At each end of a small gripper's body, 2,000 a year in all, a thin guard has to close the open slot beside the moving jaws against coarse dust. Measured from the centre of the body's front face, the end face lies at y 21 and the slot is 21 mm high, with a seat round its front edge 24 mm high and 0.5 mm deep, which a notch deepens to 1.2 mm over the last 3 mm before the end face; the jaws' necks come out to y 9.1, and their lugs pass 0.3 mm in front of the face. A flat cover lies over the guard on the end face, held by two M2 countersunk screws at x 20.5, z ±6 whose cones reach through the cover, and with that cover off a grease nozzle must reach two channels, 4.5 to 9 mm above and below the middle and open at the end as far back as x 11.

An L of 0.5 mm stainless sheet does it, laser-cut and bent once, with no press tool and no plating to wear. The short leg fills the 0.5 mm seat, so it lies flush with the front face and the lugs clear it. It is 23.6 mm wide and rests 1.3 mm on the body above and below the slot. It ends at y 9.5, 0.4 mm from a fully open jaw.

The long leg runs 26.4 mm back along the end face, where the cover clamps it, so it needs no screws of its own. Its two 3.4 mm holes clear the screws' cones. A hatch of 14 × 18 mm, centred at x 10, opens both channels to the nozzle, and the cover shuts it in use. The bend has a 0.5 mm inside radius, which reaches back to x 1 and so lies free in the 1.2 mm notch.

CAD program (CadQuery, mm):

```python
"""Shield. The long leg lies under the end cover; the short leg, or lip, rests on the body above and below the slot, and closes it beside the jaws.

x runs back from the body's front face, y is the body's z, and z runs inward from the long leg's outer face, which lies at the body's y 21.5.
"""

import cadquery as cq

BODY_W = 42
COVER_SCREW_X = 20.5
COVER_SCREW_Z = 6
SHIELD_T, SHIELD_W, SHIELD_BEND, WINDOW_W = 0.5, 23.6, 0.5, 19
SHIELD_L, SHIELD_HOLE = 26.4, 3.4  # the holes clear the screws' cones
HATCH_X, HATCH_L, HATCH_W, HATCH_R = 10, 14, 18, 2  # in the long leg: lets a grease nozzle reach both channels
SHIELD_Y = BODY_W / 2 + SHIELD_T
SHIELD_LIP = SHIELD_Y - WINDOW_W / 2
SIDES = (-1, 1)

shield = (
    cq.Workplane("XZ")
    .polyline([(0, 0), (SHIELD_L, 0), (SHIELD_L, SHIELD_T), (SHIELD_T, SHIELD_T), (SHIELD_T, SHIELD_LIP), (0, SHIELD_LIP)])
    .close()
    .extrude(SHIELD_W / 2, both=True)
    .edges("|Y")
    .edges(cq.selectors.NearestToPointSelector((SHIELD_T, 0, SHIELD_T)))
    .fillet(SHIELD_BEND)
    .edges("|Y")
    .edges(cq.selectors.NearestToPointSelector((0, 0, 0)))
    .fillet(SHIELD_BEND + SHIELD_T)
)

hatch = (
    cq.Workplane("XY")
    .box(HATCH_L, HATCH_W, SHIELD_T, centered=(True, True, False))
    .edges("|Z")
    .fillet(HATCH_R)
    .translate((HATCH_X, 0, 0))
)
holes = (
    cq.Workplane("XY")
    .pushPoints([(COVER_SCREW_X, row * COVER_SCREW_Z) for row in SIDES])
    .circle(SHIELD_HOLE / 2)
    .extrude(SHIELD_T)
)

result = shield.cut(hatch).cut(holes)
```
